Between the skirt and cabinet of a mobile robot runs an open slot for laser scanners. This wall closes the slot's core, where cables rise, without blocking the scanners.
- Datum: body centre, seen from above; x sideways, y ahead. The part covers the half ahead of y = 0; another meets it there.
- It stands on a steel floor plate. The plate above is 63 mm higher.
- It encloses the floor's cable opening, 530 × 310, centred on the datum.
- Scanner heads, 68 in diameter, stand outside it at (±347, 0) and (0, 385). Those at the sides need at least 140° of view and 10 mm of free space.
- Floor screws at (±350, 205) stay reachable from above. So do the side scanners' M4 cap screws, with heads 7 in diameter; the nearest are at (±322, 43).
- The body's sides are at x = ±390.
- It carries no load but cleaning and stray knocks.
- Make 240 a year.

The side scanners fix the shape. The wall runs straight across at y = 170, turns through 135° at each end on a 40 mm radius, and runs back inward at 45° to the seam. That leaves a vee-shaped niche on each side. The scanner looks past the round corners, whose centres lie 130 mm from its own: the sight lines touch them 73° either side of straight out, 146° in all. The sloping wall stays 19 mm from the head. It clears the heads of the nearest scanner screws by only 1.75 mm, so there it is welded to the floor on the inside.

At the seam the wall is still just outside the 530 mm opening, so the cables stay covered.

It is one strip of 1.5 mm DC01, laser cut and rolled at two corners, which suits the volume. At 62 mm high it leaves 1 mm under the upper plate. Mild steel sheet can be welded to the floor plate and coated with it.

The model, in CadQuery:

```python
"""Neck wall. Here ahead is -y, and right is +x, as seen from the front; the wall stands on z = 0."""

import math
import cadquery as cq

SHEET = 1.5
COVER_GAP = 1  # at the seam, between this wall and the other half's
NECK_X, NECK_Y, NECK_R, NECK_HEIGHT = 385, 170, 40, 62
NECK_TURN = 135  # the neck's corners turn on inward, and leave a niche in each side for a scanner

NICHE_WALL = (NECK_Y - NECK_R * (1 - math.cos(math.radians(NECK_TURN))) - COVER_GAP / 2) / math.sin(math.radians(NECK_TURN))  # from the corner to the seam


def on_neck(r, angle, run=0):
    """A point of the neck's right front corner, at an angle from straight ahead, or a run beyond it."""
    c, s = math.cos(math.radians(angle)), math.sin(math.radians(angle))
    return (NECK_X - NECK_R + run * c + r * s, NECK_R - NECK_Y + run * s - r * c)


outer, inner = NECK_R, NECK_R - SHEET
wall = (
    cq.Workplane("XY")
    .moveTo(0, -NECK_Y)
    .lineTo(*on_neck(outer, 0))
    .threePointArc(on_neck(outer, NECK_TURN / 2), on_neck(outer, NECK_TURN))
    .lineTo(*on_neck(outer, NECK_TURN, NICHE_WALL))
    .lineTo(*on_neck(inner, NECK_TURN, NICHE_WALL))
    .lineTo(*on_neck(inner, NECK_TURN))
    .threePointArc(on_neck(inner, NECK_TURN / 2), on_neck(inner, 0))
    .lineTo(0, SHEET - NECK_Y)
    .close()
    .extrude(NECK_HEIGHT)
    .mirror("YZ", union=True)
)

result = wall
```
